For a hand-held 2 kW laser welding gun of at most 1.5 kg, used in dusty shops, 400 bodies a year are needed to hold the optics in line and carry off heat. From the folding mirror's centre, the beam comes up the grip, which stands at 110° to the outgoing beam, and needs 16 mm clear; a 13 mm galvanometer lies behind the mirror, drawers 8 x 24 mm for lens and protective window start at 42 and 52 mm and lift out upward, a 17 mm beam stop starts at 82 mm, the nose is held at 90 mm by four M3 screws on a 21 mm square, and the grip's 24 mm bore starts 62 mm down. Water (1.8 l/min, 4 bar) and argon arrive in 5 mm pipes along the grip's front, the argon to enter between window and stop; the stop sheds an estimated 30 W, and the nozzle's tip at 198 mm takes 30 N sideways. The galvanometer's clamp swings on a 3 mm pin, set by two M4 screws in the head's back, and a 6 mm bridge screwed down over it takes the side cover's last screw. The trigger's 12.5 mm bush sits in the neck's front, 47 mm down; the wires of galvanometer, trigger and nose leave down the grip.

Optics, water and gas meet here, so the body is one block of 6061-T6, which is light and conducts heat well. At 400 a year I mill it, since a casting would still need its optical seats and threads machined. It is then anodised.

The mirror's and galvanometer's rooms open to one flat side, which a gasketed cover can shut against dust. Lens and window have separate pockets with 1.9 mm of metal between, so the window comes out alone.

One of the bridge's two screws stands only 7 mm from the grip's axis. There a hole 7 mm deep would break 1.5 mm into the beam's way, and an 8 mm screw would end 0.1 mm inside the 16 mm that must stay clear. Both holes are therefore 4.2 mm deep, which leaves 0.4 mm of metal over the way, and are threaded with a bottoming tap. Both screws are 6 mm long, so they can't be swapped; they have 3.2 mm of thread and end 1 mm above the holes' floors.

Two 4 mm water bores meet in a 9 mm hole, drilled from the other side and plugged. Water runs in the bores at 30,000/12.6 = 2,400 mm/s, and 30 W warm it by 30/(30 × 4.2) = 0.24 K. Argon crosses to the barrel in a 3 x 2.5 mm groove under the gasket, which saves a long slanted bore.

At the barrel's end, 30 N × 108 mm = 3.2 N·m puts 3,240/21/2 = 77 N on each of the two nose screws that are pulled.

The part in CadQuery (millimetres):

```python
"""Gun body, drawn lying on its side. From the mirror's centre, x runs along the outgoing beam, y to the gun's top, and z (UP) to the side cover."""

import math
import cadquery as cq

UP, DOWN, LEFT, RIGHT = cq.Vector(0, 0, 1), cq.Vector(0, 0, -1), cq.Vector(-1, 0, 0), cq.Vector(1, 0, 0)
FRONT, BACK = cq.Vector(0, -1, 0), cq.Vector(0, 1, 0)
ORIGIN = cq.Vector(0, 0, 0)
POINT = math.tan(math.radians(20))  # of a drill, for each mm of its radius
GUN_FLOOR = -19
GUN_SIDE = 16.5
RAKE = math.radians(20)  # the grip stands 110 degrees from the beam
GRIP = cq.Plane(
    ORIGIN,
    cq.Vector(math.cos(RAKE), -math.sin(RAKE), 0),
    cq.Vector(-math.sin(RAKE), -math.cos(RAKE), 0),
)  # x to the trigger, z down the grip
MIRROR_LEAN = (math.radians(90) - RAKE) / 2
ALONG_GALVO = cq.Plane(ORIGIN, cq.Vector(-math.cos(MIRROR_LEAN), -math.sin(MIRROR_LEAN), 0), UP)
GALVO_Z = (21, 42)
GALVO_CLAMP_Z = 33
CLAMP_SLIT = 1
CLAMP_ROOM = [(27.6, 8.7), (40, 8.7), (40, -10.7), (16.4, -27.6), (10.4, -19.2), (13, -9)]
CLAMP_SCREWS = [(17.5, -18.5), (23.5, -11.5)]
CLAMP_PIVOT = (26, -16.3)
CLAMP_PIN = (3, 10, 4)
AIM_SCREWS, AIM_WAY, CRADLE_HALF, CRADLE_END = [(34, -14.5), (20, -24.5)], (5, -7), 7, 44
BRIDGE_SCREWS, BRIDGE_HEEL = [(-31.5, 35.5), (-7, 31)], (-12, 35.5)  # of the cover's bridge, across and down the grip
BRIDGE_T = 6
APERTURE = 16
STOP_X = (82, 87.5)
STOP_SEAT = 17
BARREL_HALF, BARREL_END, NECK_START, NECK_END, NECK_FRONT = 16, 90, 20, 62, 36
NECK_CORNER = 10
MIRROR_ROOM, POCKET_CORNER = (-15, 5, -8.5), 3.2  # its end, half width and floor
HEEL, CHIN = (-10, 41), (21, 28)  # ends of the head's slanted underside, across and down the grip
SIDE_SCREWS = [(67, 2), (32, -8), (28, -26), (0, -20), (-12, 8)]
JAW = 39.5
NAPE = -37
CROWN = [(-34.5, BARREL_HALF - 2, 2), (-21, BARREL_HALF, 30)]  # the head's top falls off toward its back: corners, with their blends
DRAWERS_X = (42, 52)
DRAWER_W = 8
DRAWER_HALF = 12
DRAWER_PLAY = 0.05
DRAWER_CORNERS, DRAWER_LEAD = (3, 3.9), 0.5
LID_X, LID_HALF, LID_T, THUMB_X = (39, 74), 15, 2, 67
LID_GASKET_END = 62.5
LID_GASKET_FIT = 0.7
LID_CLIP_ROOM = (6.5, 1)
PIPES = [(23, -6), (17, -11), (23, 6)]
PIPE_D = 5
PIPE_START = 50
WIRE_WAY, WIRE_SLOT, NOSE_CONTACT, WATER_PLUG, GAS_TOP = (17, 10.6), 24, (9, 15.3), (20, 16), 15
BORES, GAS_DEEP = {"pipes": 4, "gas": 2.5, "wires": 5}, 12
PLUG_HOLE = [(10, 6), (9, 15)]  # thread, core: size and depth
GROOVES, GROOVE_T, WIRE_SLOT_SIZE = (3, 2.5), 2.5, (6, 7)  # under the gasket, for gas and the nose's wire; slot: wide, deep
TRIGGER_Z = 47
TRIGGER_SEAT = (12.5, 8.5)
TRIGGER_SCREW = 32
TRIGGER_WAY = 19.5
SPIGOT, GRIP_END = (24, 7.5), 131
GRIP_SCREWS, GRIP_SCREWS_Z = (60, 180, 300), (NECK_END + 4, GRIP_END - 4)
DIMPLE, DIMPLE_PILOT = (3.6, 0.2), (1.5, 0.2)  # across, and how far off its screw; the pilot: across, and deeper than the cone
NOSE_PITCH = 21


def drill(point, along, d, depth):
    return cq.Solid.makeCylinder(d / 2, depth, cq.Vector(point), along)


def outline(points, corner=0):
    """The sketch of a polygon. Its corners are rounded alike, or by a point's third number."""
    sketch = cq.Sketch().polygon([p[:2] for p in (*points, points[0])])
    for x, y, radius in [(*p, corner)[:3] for p in points]:
        if radius:
            sketch = sketch.reset().vertices(cq.selectors.NearestToPointSelector((x, y, 0))).fillet(radius)
    return sketch.reset()


def slab(points, z0, z1, plane="XY", corner=0):
    """An outline on the plane, extruded from z0 to z1."""
    return cq.Workplane(plane).workplane(offset=z0).placeSketch(outline(points, corner)).extrude(z1 - z0)


def block(xs, ys, zs, plane="XY", corner=0):
    return slab([(xs[0], ys[0]), (xs[1], ys[0]), (xs[1], ys[1]), (xs[0], ys[1])], *zs, plane, corner)


def turned(profile, plane):
    """A profile of (radius, z), revolved about the plane's z."""
    side = cq.Plane(plane.origin, plane.xDir, -plane.yDir)
    return cq.Workplane(side).polyline(profile).close().revolve(360, (0, 0, 0), (0, 1, 0))


def stepped(plane, *steps):
    """A drilled hole of (size, depth) steps, which ends in the drill's point."""
    starts, (d, deep) = [0, *[depth for size, depth in steps]], steps[-1]
    wall = [p for (size, depth), start in zip(steps, starts) for p in ((size / 2, start), (size / 2, depth))]
    return turned([(0, 0), *wall, (0, deep + d / 2 * POINT)], plane)


def slot(p, q, width, depth):
    """A slot in the gun's side, from one end's centre to the other's."""
    p, q = cq.Vector(*p, GUN_SIDE), cq.Vector(*q, GUN_SIDE)
    middle = cq.Plane((p + q) * 0.5, (q - p).normalized(), UP)
    return cq.Workplane(middle).slot2D((q - p).Length + width, width).extrude(-depth)


def by_grip(w, g):
    return GRIP.toWorldCoords((w, 0, g)).toTuple()[:2]


def up_grip(x, y):
    """A plane at the neck's end, which looks up the grip."""
    return cq.Plane(GRIP.toWorldCoords((x, y, NECK_END)), UP, -GRIP.zDir)


GUN_BACK = [(*by_grip(NAPE, HEEL[1]), 3), *CROWN, (BARREL_END, BARREL_HALF), (BARREL_END, -BARREL_HALF), (37, -BARREL_HALF, 4.2)]
GUN_OUTLINE = [*GUN_BACK, (*by_grip(JAW, CHIN[1]), 2), (*by_grip(*CHIN), 4.2), (*by_grip(*HEEL), 3)]
GALVO_CLAMP_AT = ALONG_GALVO.toWorldCoords((GALVO_CLAMP_Z, 0, 0)).toTuple()[:2]  # here the cover's tail is screwed to its bridge
BRIDGE_CORNERS = [GALVO_CLAMP_AT, *[by_grip(*p) for p in (BRIDGE_SCREWS[0], BRIDGE_HEEL, BRIDGE_SCREWS[1])]]
GAS_WAY = [by_grip(PIPES[2][0], GAS_TOP + 1), (25, -12.5), (78, -12.5), (78, -5)]
NOSE_WIRE = [(BARREL_END, NOSE_CONTACT[0]), (24, NOSE_CONTACT[0]), by_grip(WIRE_WAY[0] - 3, WIRE_SLOT)]
FROM_TOP = cq.Plane(ORIGIN, RIGHT, BACK)
AIM_OUT = ALONG_GALVO.toWorldCoords((*AIM_WAY, 0)).normalized()
AIM_TIPS = [ALONG_GALVO.toWorldCoords((*p, (MIRROR_ROOM[2] - CLAMP_SLIT / 2) / 2)) for p in AIM_SCREWS]
GRIP_SCREW_WAYS = [GRIP.xDir * math.cos(math.radians(a)) + GRIP.yDir * math.sin(math.radians(a)) for a in GRIP_SCREWS]
SPIGOT_R = SPIGOT[0] / 2 - 0.02


def dimple(mouth, out, d):
    """A cone of 90 degrees for a cone-point screw."""
    pilot, deeper = DIMPLE_PILOT[0] / 2, DIMPLE_PILOT[1]
    profile = [(0, 0), (d / 2, 0), (pilot, d / 2 - pilot), (pilot, d / 2 + deeper), (0, d / 2 + deeper + pilot * POINT)]
    return turned(profile, cq.Plane(mouth, GRIP.zDir, -out))


def drawer_outline(x, corners, grow=0):
    """Seen from the gun's top. corners: the radius at each end."""
    x0, x1, half, (near, far) = x - grow, x + DRAWER_W + grow, DRAWER_HALF + grow, [r + grow for r in corners]
    return [(x0, -half, near), (x1, -half, near), (x1, half, far), (x0, half, far)]


DRAWER_SHAPES = list(zip(DRAWERS_X, (DRAWER_CORNERS, DRAWER_CORNERS[:1] * 2)))

tip, seat = NECK_END + SPIGOT[1], BARREL_HALF - LID_T
well = seat - LID_GASKET_FIT

body = slab(GUN_OUTLINE, GUN_FLOOR, GUN_SIDE)
body = body.union(
    slab(
        [by_grip(HEEL[0] - 3, HEEL[1]), by_grip(CHIN[0], HEEL[1]), by_grip(CHIN[0], NECK_START), by_grip(HEEL[0] - 3, NECK_START)],
        -GUN_SIDE,
        GUN_SIDE,
    )
)
neck = (
    cq.Workplane(GRIP)
    .workplane(offset=NECK_START)
    .moveTo(0, GUN_SIDE)
    .lineTo(NECK_FRONT - NECK_CORNER, GUN_SIDE)
    .tangentArcPoint((NECK_FRONT, GUN_SIDE - NECK_CORNER), relative=False)
    .lineTo(NECK_FRONT, NECK_CORNER - GUN_SIDE)
    .tangentArcPoint((NECK_FRONT - NECK_CORNER, -GUN_SIDE), relative=False)
    .lineTo(0, -GUN_SIDE)
    .threePointArc((-GUN_SIDE, 0), (0, GUN_SIDE))
    .close()
    .extrude(NECK_END - NECK_START)
)
body = body.union(neck)

# The grip's spigot, and the beam's way
body = body.union(turned([(0, NECK_END), (SPIGOT_R, NECK_END), (SPIGOT_R, tip - 0.4), (SPIGOT_R - 0.4, tip), (0, tip)], GRIP))
for out in GRIP_SCREW_WAYS:
    body = body.cut(dimple(out * SPIGOT_R + GRIP.zDir * (GRIP_SCREWS_Z[0] - DIMPLE[1]), out, DIMPLE[0]))
body = body.cut(drill((0, 0, 0), RIGHT, APERTURE, BARREL_END))
body = body.cut(drill((STOP_X[0], 0, 0), RIGHT, STOP_SEAT, BARREL_END - STOP_X[0]))
body = body.cut(drill((0, 0, 0), GRIP.zDir, APERTURE, tip))

# Mirror chamber, the galvanometer's cradle and the room of its clamp
end, half, floor = MIRROR_ROOM
body = body.cut(block((end, GALVO_Z[0]), (-half, half), (floor, GUN_SIDE), ALONG_GALVO, POCKET_CORNER))
body = body.cut(block((GALVO_Z[0] - 3, CRADLE_END), (-CRADLE_HALF, CRADLE_HALF), (floor, GUN_SIDE), ALONG_GALVO, POCKET_CORNER))
body = body.cut(slab(CLAMP_ROOM, floor, GUN_SIDE, ALONG_GALVO, POCKET_CORNER))
for p, d, deep in (*[(p, 3, 6.5) for p in CLAMP_SCREWS], (CLAMP_PIVOT, CLAMP_PIN[0] + 0.02, CLAMP_PIN[2] + 1)):
    body = body.cut(drill(ALONG_GALVO.toWorldCoords((*p, floor)), DOWN, d, deep))
for p in AIM_TIPS:
    body = body.cut(drill(p, AIM_OUT, 4, 8))
bridge = cq.Workplane("XY", origin=(0, 0, GUN_SIDE - BRIDGE_T))
body = body.cut(bridge.polyline(BRIDGE_CORNERS).close().offset2D(POCKET_CORNER).extrude(BRIDGE_T))
for p in BRIDGE_SCREWS:  # for 6 mm screws: a deeper hole would break into the beam's way
    body = body.cut(drill((*by_grip(*p), GUN_SIDE - BRIDGE_T), DOWN, 3, 4.2))

# Drawers, their lid and its gasket
body = body.cut(block((LID_X[0] - 0.2, LID_X[1] + 0.2), (-LID_HALF - 0.2, LID_HALF + 0.2), (seat, BARREL_HALF), FROM_TOP, POCKET_CORNER))
body = body.cut(block((LID_X[0] - 0.2, LID_GASKET_END + 0.2), (-LID_HALF - 0.2, LID_HALF + 0.2), (well, seat), FROM_TOP, POCKET_CORNER))
for shape in DRAWER_SHAPES:
    body = body.cut(slab(drawer_outline(*shape, DRAWER_PLAY), -DRAWER_HALF, well, FROM_TOP))
mouths = cq.selectors.BoxSelector(
    (LID_X[0], well - 0.1, -DRAWER_HALF - 1), (LID_GASKET_END, well + 0.1, DRAWER_HALF + 1)
)
body = body.edges(mouths).chamfer(DRAWER_LEAD)
body = body.cut(drill((THUMB_X, 0, 0), BACK, 3, BARREL_HALF))
body = body.cut(drill((THUMB_X, seat, 0), FRONT, *LID_CLIP_ROOM))

# Water and gas
for p, end in zip(PIPES, (WATER_PLUG[1], WATER_PLUG[1], GAS_TOP)):
    body = body.cut(stepped(up_grip(*p), (PIPE_D + 0.1, NECK_END - PIPE_START), (BORES["pipes"], NECK_END - end)))
body = body.cut(stepped(cq.Plane(cq.Vector(*by_grip(*WATER_PLUG), GUN_FLOOR), RIGHT, UP), *PLUG_HOLE))
for p in (GAS_WAY[0], GAS_WAY[-1]):
    body = body.cut(drill((*p, GUN_SIDE), DOWN, BORES["gas"], GAS_DEEP))
for path, width in zip((GAS_WAY, NOSE_WIRE), GROOVES):
    for p, q in zip(path, path[1:]):
        body = body.cut(slot(p, q, width, GROOVE_T))

# Wires of galvanometer and nose
body = body.cut(slot(by_grip(-WIRE_WAY[0], WIRE_SLOT), by_grip(WIRE_WAY[0], WIRE_SLOT), *WIRE_SLOT_SIZE))
body = body.cut(stepped(up_grip(*WIRE_WAY), (BORES["wires"], NECK_END - WIRE_SLOT)))

# The trigger's seat; its lead has a way of its own, apart from the optics
trigger = GRIP.toWorldCoords((NECK_FRONT, 0, TRIGGER_Z))
body = body.cut(drill(trigger, -GRIP.xDir, *TRIGGER_SEAT))
body = body.cut(stepped(cq.Plane(trigger, UP, -GRIP.xDir), (BORES["wires"], NECK_FRONT - TRIGGER_WAY + 2)))
body = body.cut(stepped(up_grip(TRIGGER_WAY, 0), (BORES["pipes"], NECK_END - TRIGGER_Z)))
body = body.cut(drill(GRIP.toWorldCoords((TRIGGER_SCREW, 0, NECK_END)), -GRIP.zDir, 4, NECK_END - TRIGGER_Z))

body = body.cut(cq.Workplane("XY", origin=(0, 0, GUN_SIDE)).pushPoints(SIDE_SCREWS).circle(3 / 2).extrude(-6.5))
body = body.cut(cq.Workplane("YZ", origin=(BARREL_END, 0, 0)).rarray(NOSE_PITCH, NOSE_PITCH, 2, 2).circle(3 / 2).extrude(-9))

result = body
```
